Toy car wheel, four to a car, 20,000 a year. The axle's centre runs 22.5 mm above the floor.

The axle is plain 2 mm steel. Measured inwards from its end, the first 6.1 mm are free; beyond that a pulley sits on some axle ends. The wheel should not stand out past the axle's end.

The car weighs 200 g and drives on tables and classroom floors at up to 2 m/s. Pupils press the wheels on themselves, and sometimes pull them off. They will also hold one while the motor runs, which can put up to 0.1 N m on it. It may then turn on the axle, as long as nothing breaks. Keep it light and cheap.

Axle height makes it 45 mm across. I mould it in one piece in polypropylene, which is cheap, light and tough enough to be pressed on more than once.

The hub is 6 mm across and 4.5 mm long, within the free 6.1 mm. Its 1.95 mm bore grips the axle with about 20 MPa over 3.9 mm of straight length: 20 x 24.5 mm² x 0.2 x 1 mm = 0.1 N m when new. If a pupil holds the wheel, it may slip there, which does no harm.

Six spokes, 2 mm thick, join the hub to a rim 3.5 mm wide. They narrow to 3.4 mm near the hub and spread to 5.4 mm at the rim. The mould parts at the spokes' outer face, so the tread leans about 1 degree either way from that line.

The tread is bare polypropylene. That saves a tyre, at the price of less grip.

The model, in build123d:

```python
"""Wheel. The inner face lies on z = 0."""

from math import cos, degrees, radians, sin, tan
from build123d import *

PRESS_BORE = 1.95  # a press fit on the 2 mm axle
BORE_LEAD, BORE_FLARE = 0.3, 0.18  # depth and width of the lead-in at a bore's mouth
DRAFT = 1
WHEEL_D, RIM_BORE, RIM_W, RIM_EDGE = 45, 35, 3.5, 0.4
HUB_D, HUB_L = 6, 4.5
SPOKES, SPOKE_T = 6, 2
SPOKE_ROOT, SPOKE_WAIST, SPOKE_TIP = (4.6, 1.8), (11, 1.8), 2.7  # (radius, half width); half width at the rim


def toward(point, distance, angle):
    return (point[0] + distance * cos(radians(angle)), point[1] + distance * sin(radians(angle)))


def bore(d, z0, z1):
    """A through bore along Z with a lead-in at both mouths, to be subtracted."""
    r = d / 2
    with BuildPart() as tool:
        with BuildSketch(Plane.XZ):
            Polygon((0, z0), (r + BORE_FLARE, z0), (r, z0 + BORE_LEAD), (r, z1 - BORE_LEAD), (r + BORE_FLARE, z1), (0, z1), align=None)
        revolve(axis=Axis.Z)
    return tool.part


def corners_near(sketch, *points):
    return [sketch.vertices().sort_by_distance((*point, 0))[0] for point in points]


outer, inner = WHEEL_D / 2, RIM_BORE / 2
lean = SPOKE_T * tan(radians(DRAFT))
half = 180 / SPOKES
tip = toward((0, 0), inner, degrees(SPOKE_TIP / inner))
with BuildPart() as wheel:
    with BuildSketch(Plane.XZ) as section:
        Polygon((0, 0), (outer - lean, 0), (outer, SPOKE_T), (outer - lean, RIM_W), (inner + lean, RIM_W), (inner, SPOKE_T),
                (HUB_D / 2, SPOKE_T), (HUB_D / 2 - 2 * lean, HUB_L), (0, HUB_L), align=None)
        fillet(corners_near(section, (outer, 0), (outer, RIM_W), (inner, RIM_W), (HUB_D / 2, HUB_L)), RIM_EDGE)
    revolve(axis=Axis.Z)
    with BuildSketch(mode=Mode.PRIVATE) as window:
        with BuildLine():
            side = ThreePointArc(SPOKE_ROOT, SPOKE_WAIST, tip)
            other = mirror(side, about=Plane.XZ.rotated((0, 0, half)))
            ThreePointArc(side @ 1, toward((0, 0), inner, half), other @ 1)
            ThreePointArc(side @ 0, toward((0, 0), SPOKE_ROOT[0], half), other @ 0)
        make_face()
    with BuildSketch():
        with PolarLocations(0, SPOKES):
            add(window.sketch)
    extrude(amount=SPOKE_T, mode=Mode.SUBTRACT)
    add(bore(PRESS_BORE, 0, HUB_L), mode=Mode.SUBTRACT)

result = wheel.part
```
